A robot's cables and hoses rise through its hollow slewing reducer. This fixed pipe keeps them out of the grease around it. Take z = 0 at the base's mounting face, z upward, on the slew axis.
- The pipe enters from below through a Ø110 H7 bore, z = 0 to 26, and must seal there.
- Four M6 threads on Ø126, at 45°, open downward in that face. A grease fitting limits anything below it to Ø160.
- Above, parts with a Ø122 bore surround the pipe, and from z = 224 to 232 a turning one with Ø116.
- A lip seal for a 110 mm shaft, at z = 232 to 244, turns round it by ±175°.
- The top must end between z = 244 and 254.
- Seventeen leads fill a circle of Ø90; a rounded bush with 3 mm walls goes into the lower end.
- Make 200 a year.

The lip seal needs a round, smooth steel surface, so I turn the pipe from thick-walled C45 tube and drill the flange afterwards. The outside is 109.8 mm, which slips into the Ø110 bore and leaves 3.1 mm to the narrowest turning part. The bore is 98 mm. That passes the Ø90 bundle with its 3 mm bush and leaves a wall of 5.9 mm.

An O-ring of 3 mm cord sits in a groove at z = 13, the middle of the base's bore. The gap there is 2.4 mm, so the ring is squeezed by 20%. A flange of Ø138 × 8 mm below the face takes the four screws and stays inside the Ø160 limit. The pipe ends at z = 250, 6 mm past the lip seal.

The top has to pass through that seal. A chamfer of only 0.5 mm would leave an edge of Ø108.8 that can cut the lip or fold it over, where a seal for a 110 mm shaft needs a slim lead-in down to about Ø104.5. So the top narrows at 30° to the axis, from Ø109.8 to Ø104.5, and both edges of this lead-in are smooth and rounded to 1 mm. It takes the last 4.6 mm, clear of the seal, and leaves 3.2 mm of wall at the end.

The part in CadQuery (millimetres):

```python
"""Cable pipe."""

import cadquery as cq

PILOT = 0.1                            # play of a large pilot, whose seat is milled round; the pipe's diameter is less by twice this
SPIGOT_GLAND = (3.6, 2.4)              # width and depth of an O-ring's groove round a spigot
CLEARANCE = 6.6
EDGE = 0.5

PIPE_D = 110
PIPE_O_RING = 13
PIPE_LEAD_IN = (PIPE_D - 2 * PILOT, 245.4, 250, 104.5)      # 30 degrees to the axis, so that the top slides through the lip seal
FLANGE_D, FLANGE = 138, 8
BORE = 98

r = PIPE_LEAD_IN[0] / 2
top = PIPE_LEAD_IN[2]
width, depth = SPIGOT_GLAND
groove_r = PIPE_D / 2 - depth
groove_low, groove_high = PIPE_O_RING - width / 2, PIPE_O_RING + width / 2

pipe = (
    cq.Workplane("XZ")
    .polyline([
        (BORE / 2 + EDGE, -FLANGE),
        (FLANGE_D / 2 - EDGE, -FLANGE),
        (FLANGE_D / 2, -FLANGE + EDGE),
        (FLANGE_D / 2, -EDGE),
        (FLANGE_D / 2 - EDGE, 0),
        (r, 0),
        (r, groove_low - EDGE),
        (r - EDGE, groove_low),
        (groove_r, groove_low),
        (groove_r, groove_high),
        (r - EDGE, groove_high),
        (r, groove_high + EDGE),
        (r, PIPE_LEAD_IN[1]),
        (PIPE_LEAD_IN[3] / 2, top),
        (BORE / 2 + EDGE, top),
        (BORE / 2, top - EDGE),
        (BORE / 2, -FLANGE + EDGE),
    ])
    .close()
    .revolve(360, (0, 0, 0), (0, 1, 0))
)

# Both edges of the lead-in are rounded, and left smooth for the lip
pipe = (
    pipe.edges("%CIRCLE")
    .filter(lambda e: e.Center().z > PIPE_LEAD_IN[1] - 0.1 and e.radius() > PIPE_LEAD_IN[3] / 2 - 0.1)
    .fillet(1)
)

screw_holes = (
    cq.Workplane("XY", origin=(0, 0, -FLANGE))
    .polarArray(126 / 2, 45, 360, 4)
    .circle(CLEARANCE / 2)
    .extrude(FLANGE + 0.5)
)

result = pipe.cut(screw_holes)
```
